This part carries the running gear of a 35 kg indoor robot; 2,000 a year. Datum: body centre, x left, y rearward, mm.

To pass through:
- wheels 160 × 40 at (±190,40); at this part's height their hubs, with screw heads, reach 24.7 inward and 23 outward of the wheel's middle
- battery 170 × 130, from below, at (0,65)
- moving hose, 44 across, at (0,−90)
- exhaust air and cables

To hold:
- posts, M5 and two 3 mm dowels at x ±6.8: (±140,−28), (±140,135)
- axle brackets, M5: (±140,−46), (±140,−10)
- caster brackets, M5: 98 × 32 about (0,±190)
- spring rods, M6, with springs that push up with 83 N each at most: (±140,74)
- battery tray, M5: 196 × 84; strap, M4: 228 × 44; both about (0,65)
- brush hangers, M4: (±146,−180), (±160,−180)
- bumper guides, M4: (±95,−183), (±95,207)
- switches, M3: (±86,−153.5), (±104,−153.5)
- floor sensors, M3: (±218,−110±18.5), (±137±18.5,205)

The bumper's inner face rests at y −247.9 and must stop against this part after 7.

Nearly everything here is a hole at a given place, so a flat laser-cut blank does the job with no tooling. I use 3 mm S235, powder coated. At that thickness an M3 thread gets six turns in the plate itself, enough for switches and sensors. The M4 fixings and the battery tray take clinch nuts, since their screws come from one side only. Posts, axle brackets and caster brackets get 5.5 mm clearance holes, and the dowels 3.1 mm holes. Powder takes about 0.15 mm off a hole's width, which would shut out the dowels and the clinch nuts, so the nuts are pressed in first, and the dowel holes and all threads must be plugged while the plate is coated.

The outline follows the body, with its front edge at y −240.9, which stops the bumper after 7 mm. The wheel openings are 52 × 166, leaving 6 mm beside each tyre, 3 mm outside the hub and 1.3 mm at the screw heads on its inner side. The battery's opening is 172 × 132, so the pack passes with 1 mm a side. The hose moves with the brush, so its hole is 68 across, 12 clear all round. Four slots let the exhaust out, and grommet holes take the cables.

The part in CadQuery (millimetres):

```python
"""Base plate."""

import math
import cadquery as cq

CORNER_AT, CROWN_BEHIND = 97, 1000
STEEL = 3
BASE_HALF = 238.4
BASE_Y = -2.5
POST_X = 140
POST_Y = (-28, 135)
FOOT_PIN = (3, 10)
FOOT_PIN_X = 6.8
PIN_PLAY = 0.1
CLEAR = {3: 3.4, 4: 4.5, 5: 5.5}  # clearance holes
CLINCH_HOLE = {4: 5.4, 5: 6.4}
GROMMET_HOLE = 30
SMALL_GROMMET_HOLE = 12
TIE_AWAY = 24
WHEEL_D = 160
TRACK = 380
AXLE_Y = 40
PIVOT_Y = POST_Y[0]
PIVOT_SCREW_Y = 18
SPRING_Y = 74
SHOULDER_HOLE = 6.2
CASTER_Y = 190
HAT_SCREWS = (98, 32)
ROLLER_Y = -90
DECK_PIVOT = (-90, 63)
HANGER_SCREWS = [(x, ROLLER_Y + DECK_PIVOT[0]) for x in (146, 160)]
WELL_X = 95
WELL_Y = 195
SLIDER_Y = 12
SWITCH_Y = -153.5
SWITCH_SCREW_X = 9
FLANK_CLIFF, REAR_CLIFF, CLIFF_SCREW_X = (218, -110), (137, 205), 18.5
BATTERY = (170, 130, 165)
BATTERY_Y = 65
BATTERY_GROMMET = (-103, 148)
TRAY_SCREWS = (196, 84)
STRAP_SCREWS = (228, 44)


def grid(wide, long, at=(0, 0)):
    """The four corners of a rectangle."""
    return [(at[0] + x * wide / 2, at[1] + y * long / 2) for y in (-1, 1) for x in (1, -1)]


def both(*spots):
    """Each spot and its twin on the right side."""
    return [(side * x, y) for side in (1, -1) for x, y in spots]


POSTS = both(*((POST_X, y) for y in POST_Y))
FOOT_PINS = [(x + dx, y) for x, y in POSTS for dx in (-FOOT_PIN_X, FOOT_PIN_X)]
PIVOT_SCREWS = both(*((POST_X, PIVOT_Y + y) for y in (-PIVOT_SCREW_Y, PIVOT_SCREW_Y)))
FRONT_HAT_BOLTS, REAR_HAT_SCREWS = grid(*HAT_SCREWS, (0, -CASTER_Y)), grid(*HAT_SCREWS, (0, CASTER_Y))
TRAY_BOLTS, STRAP_BOLTS = grid(*TRAY_SCREWS, (0, BATTERY_Y)), grid(*STRAP_SCREWS, (0, BATTERY_Y))
WELLS = grid(2 * WELL_X, 2 * WELL_Y)
SLIDERS = [(x, y + SLIDER_Y) for x, y in WELLS]
SWITCH_SCREWS = both(*((WELL_X + x, SWITCH_Y) for x in (-SWITCH_SCREW_X, SWITCH_SCREW_X)))
CLIFF_SCREWS = ([(x, y + dy) for x, y in both(FLANK_CLIFF) for dy in (-CLIFF_SCREW_X, CLIFF_SCREW_X)]
                + [(x + dx, y) for x, y in both(REAR_CLIFF) for dx in (-CLIFF_SCREW_X, CLIFF_SCREW_X)])
CLIFF_LEADS = both((REAR_CLIFF[0], 175))
BASE_GROMMETS = both((100, -30))


def outline(half):
    """The plan of the body at this half width."""
    reach = math.hypot(CROWN_BEHIND + CORNER_AT, CORNER_AT)
    r = half + CROWN_BEHIND - reach
    far = CORNER_AT + (CROWN_BEHIND + CORNER_AT) * r / reach
    near = CORNER_AT + CORNER_AT * r / reach
    mid = CORNER_AT + r / math.sqrt(2)
    return (
        cq.Workplane("XY")
        .moveTo(far, -near)
        .threePointArc((half, 0), (far, near))
        .threePointArc((mid, mid), (near, far))
        .threePointArc((0, half), (-near, far))
        .threePointArc((-mid, mid), (-far, near))
        .threePointArc((-half, 0), (-far, -near))
        .threePointArc((-mid, -mid), (-near, -far))
        .threePointArc((0, -half), (near, -far))
        .threePointArc((mid, -mid), (far, -near))
        .close()
    )


def rounded_block(spots, wide, long, r):
    """Blocks as thick as the plate, with round corners."""
    return (
        cq.Workplane("XY")
        .pushPoints(spots)
        .box(wide, long, STEEL, centered=(True, True, False))
        .edges("|Z")
        .fillet(r)
    )


def grommet_holes(plate, spots, way):
    """Each with a hole beside it for the tie that relieves its cables."""
    ties = [(x + way[0] * TIE_AWAY, y + way[1] * TIE_AWAY) for x, y in spots]
    return plate.pushPoints(spots).hole(GROMMET_HOLE).pushPoints(ties).hole(CLEAR[4])


part = (
    outline(BASE_HALF)
    .extrude(STEEL)
    .translate((0, BASE_Y, 0))
    .cut(rounded_block(both((TRACK / 2, AXLE_Y)), 52, WHEEL_D + 6, 6))
    .cut(rounded_block([(0, BATTERY_Y)], BATTERY[0] + 2, BATTERY[1] + 2, 2))
    .faces(">Z")
    .workplane(origin=(0, 0, STEEL))
    .pushPoints([(0, ROLLER_Y)])
    .hole(2 * 34)
    .pushPoints(both((70, -105), (110, -105)))  # the exhaust leaves through these
    .slot2D(60, 22, 90)
    .cutBlind(-STEEL)
)
part = grommet_holes(part, BASE_GROMMETS, (0, 1))
part = grommet_holes(part, [BATTERY_GROMMET], (0, -1))
part = (
    part
    .pushPoints(CLIFF_LEADS).hole(SMALL_GROMMET_HOLE)
    .pushPoints(POSTS + PIVOT_SCREWS + FRONT_HAT_BOLTS + REAR_HAT_SCREWS).hole(CLEAR[5])
    .pushPoints(FOOT_PINS).hole(FOOT_PIN[0] + PIN_PLAY)
    .pushPoints(both((POST_X, SPRING_Y))).hole(SHOULDER_HOLE)
    .pushPoints(TRAY_BOLTS).hole(CLINCH_HOLE[5])
    .pushPoints(SLIDERS + STRAP_BOLTS + both(*HANGER_SCREWS)).hole(CLINCH_HOLE[4])
    .pushPoints(SWITCH_SCREWS + CLIFF_SCREWS).hole(3)
)

result = part
```
